The top of a drive unit's box is 3 mm steel sheet, too thin to pass the cart's weight to the wheels, and this part reinforces it from beneath. With the steering axis as datum, two bars under it, 12 mm wide and centred at y ±34.2, hang on countersunk M6 screws at x ±58 whose heads sit in the sheet and reach 0.7 mm below it; they pull down with up to 3,000 N in all, and two side plates, with inner faces at x ±87 and 10 mm thick, push back up from below. A 58 mm spindle that rocks 3 degrees passes through the middle, the box is 194 mm wide inside with bends of 2.5 mm radius, and air slots in the sheet start at y ±86. Two gearmotors, one before and one behind the bars, rise to 1 mm under the sheet and come as near as y ±44.5 when their chains are adjusted. Yearly need: 400.

The load has to travel from the screws at 58 mm out to the side plates at 87 mm, so this is a flat plate that bridges the two and rests on the plates' top edges. At 188 mm long it covers 7 mm of each edge and stays clear of the bends. At 84 mm wide it covers both bars, stays 2.5 mm clear of the gearmotors at their nearest and leaves the air slots open.

The thickness follows from bending at the screws. Each side takes 1,500 N at about 32.5 mm, and two 8 mm holes leave 68 mm of width: 48,750 / (68 × 5² / 6) = 172 MPa for 5 mm, under S235's 235 MPa without counting the sheet above. Between the screws the spindle's hole leaves little width, but there the bars back the plate.

The 8 mm holes clear the tips of the countersunk heads, and a 63 mm hole gives the spindle 2.5 mm all round. The plate is laser-cut in the same steel as the box and welded to it.

CAD program (OpenSCAD, mm):

```openscad
// Doubler.

$fn = 96;

side_relief = 8;
doubler_w = 188;
doubler_l = 84;
doubler_t = 5;
doubler_r = 3;
spindle_flats = 54;
spindle_room_d = 63;
bar_t = 12;
bar_screw_x = 58;
roll_flange_t = 1;
roll_end_play = 0.2;
bar_y = spindle_flats / 2 + roll_end_play + roll_flange_t;
bar_screws = [for (y = [-bar_y - bar_t / 2, bar_y + bar_t / 2], x = [-bar_screw_x, bar_screw_x]) [x, y]];
eps = 0.01;

module hole(d) {
    translate([0, 0, -eps])
        cylinder(d = d, h = doubler_t + 2 * eps);
}

// Welded under the box top, it carries the two roll bars' load to the side plates, which butt against it
module plate() {
    difference() {
        linear_extrude(doubler_t)
            offset(r = doubler_r)
                square([doubler_w - 2 * doubler_r, doubler_l - 2 * doubler_r], center = true);
        hole(spindle_room_d, $fn = 192);
        for (p = bar_screws)
            translate(p)
                hole(side_relief);
    }
}

plate();
```
